- Job: connect a robot joint's turning output to the next link's socket.
- Datum: the socket's mouth; the joint lies above it.
- Socket: 135 mm bore, 15 mm deep, with a 4 mm ledge at its floor. An O-ring of 1.5 mm cord lies in the floor's corner. Twelve M5 countersunk screws come in radially, 7.5 mm below the mouth, and reach 10 mm inside the bore.
- Within the socket's diameter, fixed joint parts begin 1.5 mm above the mouth, outside a 90 mm circle. A lip seal for a 90 mm shaft runs 7 to 8 mm above it.
- Bearing inner ring: 80 mm bore, lower face at 11 mm. Behind it a hub, starting at 13.2 mm, has eight M6 threads on a 66 mm circle.
- An 11 mm cable sleeve passes along the axis.
- Torque: up to 445 N m. Splashes reach the seam.
- Yearly need: 100.

The flange is a shallow cup turned from 6061-T6 and anodised. Its rim, 134.88 mm across, enters the socket and stops on the ledge. The rim is 9 mm thick so that each M5 screw gets 9 mm of thread. At 445 N m the twelve screws share 445 ÷ 0.0675 = 6.6 kN, or 550 N each. A 2 mm chamfer on the rim's end presses the O-ring into its corner.

Above the rim a 90 mm neck gives the lip seal its track, then a 79.98 mm pilot enters the bearing by 2 mm. The neck's end pushes on the bearing ring, and eight 6.6 mm holes let the M6 screws pull the hub toward it.

The floor between rim and neck is 6 mm thick. Hollowing the rest saves mass and leaves room for screw heads and cables. The 16 mm centre bore clears the sleeve.

The part in FreeCAD (millimetres):

```python
"""Large output flange. z = 0 is the joint housing's output face, 1 mm above the socket's mouth; the joint lies toward +z."""

import math
import FreeCAD as App
import Part
from FreeCAD import Vector

EDGE = 0.4
PILOT_PLAY, SPIGOT_PLAY = 0.08, 0.12  # off a pilot's diameter; off a spigot's, which its radial screws centre
FIT = 0.02
CLEARANCE = {3: 3.4, 4: 4.5, 5: 5.5, 6: 6.6, 8: 9, 10: 11}

SEAM = 1  # gap between a housing and the link that it turns
RIM_WIDTH = 9  # an output flange's tapped rim
SEAM_CHAMFER = 2
SHAFT_BORE = 16

band = 15
socket = 135
rim_screws = (5, 16, 12)  # thread, length, count
ring_screws = (5, 131, 12)  # thread, circle, count
roller = (80, 120, 16, 99, 6.1)  # crossed roller bearing: bore, outside, width, rollers' circle, roller
seal = (90, 110, 7)  # bore, outside, width
web = 6  # output flange's floor
flange_screws = (6, 66, 8)  # thread, circle, count

ring_z = 0.5 + ring_screws[0]  # the bearing ring's screw heads seat here
roller_z = ring_z + ring_screws[0] - 0.5 * (ring_screws[0] > 3)
hub_z = roller_z + 2.2


def polar(radius, angle):
    return radius * math.cos(math.radians(angle)), radius * math.sin(math.radians(angle))


def ring(circle, count, half_step=False):
    return [polar(circle / 2, (k + 0.5 * half_step) * 360 / count) for k in range(count)]


def broken(points, size=EDGE):
    """A closed profile of (radius, z) with its square outside corners chamfered."""
    turn = sum(p[0] * q[1] - q[0] * p[1] for p, q in zip(points, [*points[1:], points[0]]))
    out = []
    for a, b, c in zip([points[-1], *points], points, [*points[1:], points[0]]):
        before, after = math.dist(a, b), math.dist(b, c)
        u, v = [(q - p) / before for p, q in zip(a, b)], [(q - p) / after for p, q in zip(b, c)]
        if b[0] > 0 and math.copysign(1, turn) * (u[0] * v[1] - u[1] * v[0]) > 0.9:
            cut = min(size, 0.3 * before, 0.3 * after)
            out += [(b[0] - cut * u[0], b[1] - cut * u[1]), (b[0] + cut * v[0], b[1] + cut * v[1])]
        else:
            out.append(b)
    return out


def spin(profile):
    """Revolves a profile of (radius, z) about z."""
    points = [Vector(r, 0, z) for r, z in profile]
    face = Part.Face(Part.makePolygon(points + [points[0]]))
    return face.revolve(Vector(0, 0, 0), Vector(0, 0, 1), 360)


def output_flange_profile():
    rim, neck, pilot, bottom = (socket - SPIGOT_PLAY) / 2, seal[0] / 2, (roller[0] - FIT) / 2, -SEAM - band
    return broken([(rim - RIM_WIDTH, bottom), (rim - SEAM_CHAMFER, bottom), (rim, bottom + SEAM_CHAMFER), (rim, 0), (neck, 0), (neck, roller_z), (pilot, roller_z), (pilot, hub_z - 0.2),
                   (SHAFT_BORE / 2, hub_z - 0.2), (SHAFT_BORE / 2, -web), (rim - RIM_WIDTH, -web)])


def spigot_threads():
    """The ring of screws under a band."""
    mouth, depth = (socket - PILOT_PLAY) / 2, RIM_WIDTH + 0.3
    return [Part.makeCylinder(rim_screws[0] / 2, depth + 0.5, Vector(x, y, -SEAM - band / 2), Vector(-x, -y, 0))
            for x, y in ring(2 * (mouth + 0.5), rim_screws[2], True)]


def output_flange_holes():
    m, circle, count = flange_screws
    holes = [Part.makeCylinder(CLEARANCE[m] / 2, hub_z + web + 2, Vector(x, y, -web - 1)) for x, y in ring(circle, count, True)]
    return holes + spigot_threads()


result = spin(output_flange_profile()).cut(output_flange_holes())
Part.show(result)
```
